A telescopic fork stands across two carriage beams. At each beam, one foot joins the fork's two fixed side cheeks and holds them down. The fork must be removable.

Datum: the foot's centre, on the beam's top.

- The beam's top is 120 mm wide, with an 8 mm wall that can be reached only from above.
- The cheeks run across the beam. Their inner faces are 96 mm either side, measured along it; their lower edges rest on it.
- Load: with the fork fully out, one foot is pulled up with 10 kN and the other pressed down with 22 kN.
- A chain anchor, which is also the fork's end stop, 20 × 30 mm in plan, stands on the foot, 36 mm to one side and 20 mm toward the fork's end. It takes 4.8 kN along the fork.
- Moving chains pass 26 mm above the beam; stay below them, screw heads included.
- Indoors. 80 a year.

Uplift governs. The plate is S355, 192 × 120 × 12 mm, laser-cut to fill the space between the cheeks and cover the beam's width. It is welded to both cheeks.

Four M8 screws go down through 9 mm holes into threads in the beam's wall, 70 mm either side and 28 mm fore and aft. Each takes 10 / 4 = 2.5 kN. They sit only 26 mm from the cheeks, which keeps the bending small: 5 kN × 26 mm = 130 Nm on each side, or 53 MPa in the 12 mm plate where two holes leave 102 mm of its width.

With 8 mm cap heads, the whole stands 20 mm high and leaves 6 mm under the chains. The holes are also clear of the anchor, which is welded on the flat top. Undoing four screws at each foot frees the fork, and the threads stay in the beam.

The model, in FreeCAD:

```python
"""Fork foot."""

import FreeCAD as App
import Part
from FreeCAD import Vector

CLEAR = {6: 6.6, 8: 9, 10: 11, 12: 13.5, 14: 15.5, 16: 17.5, 20: 22, 24: 25}  # ISO 273 clearance holes
ARM_W = 120
FIXED_X = 96
FORK_FOOT_T = 12
FORK_FOOT_BOLTS = [(x, y) for x in (-70, 70) for y in (-28, 28)]


def pierce(shape, d, spots):
    """Round holes in a plate."""
    holes = [Part.makeCylinder(d / 2, FORK_FOOT_T + 2, Vector(x, y, -1)) for x, y in spots]
    return shape.cut(holes)


def make_fork_foot():
    foot = Part.makeBox(2 * FIXED_X, ARM_W, FORK_FOOT_T, Vector(-FIXED_X, -ARM_W / 2, 0))
    return pierce(foot, CLEAR[8], FORK_FOOT_BOLTS)


result = make_fork_foot()
Part.show(result)
```
